Two ears on a coupling body carry a clamping lever, and this is the axle between them.

- The ears have reamed 6.5 mm holes in line. Measured from the mid-plane, their inner faces are at 5.3 mm and their outer faces at 14 mm on each side.
- The lever is 10 mm wide, centred, with a 6.5 mm hole. It must turn freely through 123°, many times a day.
- The lever pushes across the axle with up to 4,400 N.
- The axle must stay put without a tool or a loose piece, and must not stand out beyond the ears, where gloves and hoses pass.
- It is fitted from one side, after the lever is in place.
- Salt air and wash-down.
- Needed: 40,000 a year.

Bending decides the material. With 2,200 N at each ear, taken up 1 mm inside its face, a 6.44 mm pin sees 2,200 × 3.8 / 26.2 = 320 MPa. Soft 316 stainless steel yields near 205 MPa, but cold-drawn 316 wire is well above the load. The pin is therefore cut from drawn wire, sized and chamfered in one blow, and then knurled.

The smooth length leaves 0.06 mm in the holes, so the lever turns on it. The last 7 mm are knurled to 6.6 mm and grip one ear with 0.1 mm of interference. The knurl starts 2 mm from the lever and can't bind it.

The smooth end goes in first, led by a slim taper. At 26 mm the pin is 2 mm shorter than the ears are wide, so when the ram lands on the near ear the pin is flush there and sunk at the far side.

The model, in OpenSCAD:

```openscad
// Pivot pin, standing on its smooth end; the mid-plane of the ears is at Z = 12.

$fn = 96;

pivot_d = 6.5;
pin_r = pivot_d / 2 - 0.03;
pin_l = 26;
// the knurl grips the near ear, 2 short of the lever; each step has a lead-in
knurl_r = pivot_d / 2 + 0.05;
knurl_z = 19;
lead = 0.3;

pin_profile = [
    [0, 0],
    [pin_r - lead, 0],
    [pin_r, 3 * lead],
    [pin_r, knurl_z - lead],
    [knurl_r, knurl_z],
    [knurl_r, pin_l - lead],
    [knurl_r - lead, pin_l],
    [0, pin_l]
];

module pin() {
    rotate_extrude()
        polygon(pin_profile);
}

pin();
```
